Design the landing gear for one side of a 190 kg drone; the other side uses the same part turned half round. Measure x outward from the aircraft's centreline, y fore and aft from its middle, z up from the floor.

The deck's underside is at z = 530. Vertical M6 bolts go into it at x = 35 and 125, y = ±330. Saddles shaped to your part back it up out to x = 160, and a splice joins its ends to its twin at x = 0.

A capsule of 134 mm radius hangs at x = 147, z = 348, its axis along y, at full diameter out to y = ±474. It drops straight down and must not touch.

The feet must touch down at x = 350 or more, over at least y = ±370. A 3 g landing pushes up 1.4 kN at the front and the same at the rear. Hard ground, wet. 200 a year.

One bent tube can be both legs and the runner, with no welds to weaken it. I use 6061, bent soft and then aged to T6.

The foot lies at x = 410, which is 250 mm beyond the saddle's end, so each leg bends with 1.4 kN × 250 mm = 350 N·m. A 30 x 4 mm tube has a modulus of 1,884 mm³ and sees 186 MPa, against about 240 at yield. A 2 mm wall would see 303 MPa and stay bent.

The top runs at z = 502, so the tube passes 5 mm over the capsule. The legs splay outward and clear its side by about 4 mm, and the gap grows as the capsule falls. All bends have a 75 mm centreline radius, so one bending die does them. The runner lies flat over about y = ±424. The bolt holes are 6.6 mm, and the loop is painted.

CAD program (FreeCAD, mm):

```python
"""Skid loop."""

import math

import FreeCAD as App
import Part
from FreeCAD import Vector

CLEAR = {3: 3.4, 4: 4.5, 5: 5.5, 6: 6.6, 8: 9}
SKID_D, SKID_WALL, SKID_BEND = 30, 4, 75  # springs back from 3.8 g at 190 kg; the flight controller sets down at 0.3 m/s
SKID_TOP, SKID_FOOT = (260, 330, 502), (410, 535, SKID_D / 2)  # corners of the loop's centre line
SKID_GAP, SKID_BOLTS = 1, (35, 125)
QUARTERS = [(1, 1), (-1, 1), (-1, -1), (1, -1)]


def rod(d, start, way, length):
    return Part.makeCylinder(d / 2, length, Vector(*start), Vector(*way))


SKID_HOLES = [(sx * x, sy * SKID_TOP[1]) for sx, sy in QUARTERS for x in SKID_BOLTS]


def skid_corners():
    near = [(SKID_GAP / 2, -SKID_TOP[1], SKID_TOP[2]), (SKID_TOP[0], -SKID_TOP[1], SKID_TOP[2]), (SKID_FOOT[0], -SKID_FOOT[1], SKID_FOOT[2])]
    return near + [(x, -y, z) for x, y, z in near[::-1]]


def fillet_polyline(points, radius):
    points = [Vector(*p) for p in points]
    edges = []
    last = points[0]
    for before, corner, after in zip(points, points[1:], points[2:]):
        u = (before - corner).normalize()
        v = (after - corner).normalize()
        half = u.getAngle(v) / 2
        setback = radius / math.tan(half)
        start, end = corner + u * setback, corner + v * setback
        middle = corner + (u + v).normalize() * (radius / math.sin(half) - radius)
        edges.append(Part.LineSegment(last, start).toShape())
        edges.append(Part.Arc(start, middle, end).toShape())
        last = end
    edges.append(Part.LineSegment(last, points[-1]).toShape())
    return Part.Wire(edges)


def sweep_circle(path, radius):
    profile = Part.Wire([Part.makeCircle(radius, Vector(*skid_corners()[0]), Vector(1, 0, 0))])
    return path.makePipeShell([profile], True, False)


path = fillet_polyline(skid_corners(), SKID_BEND)
skid = sweep_circle(path, SKID_D / 2).cut(sweep_circle(path, SKID_D / 2 - SKID_WALL))
skid = skid.cut([rod(CLEAR[6], (x, y, SKID_TOP[2] - SKID_D), (0, 0, 1), 2 * SKID_D) for x, y in SKID_HOLES if x > 0])

result = skid
Part.show(result)
```
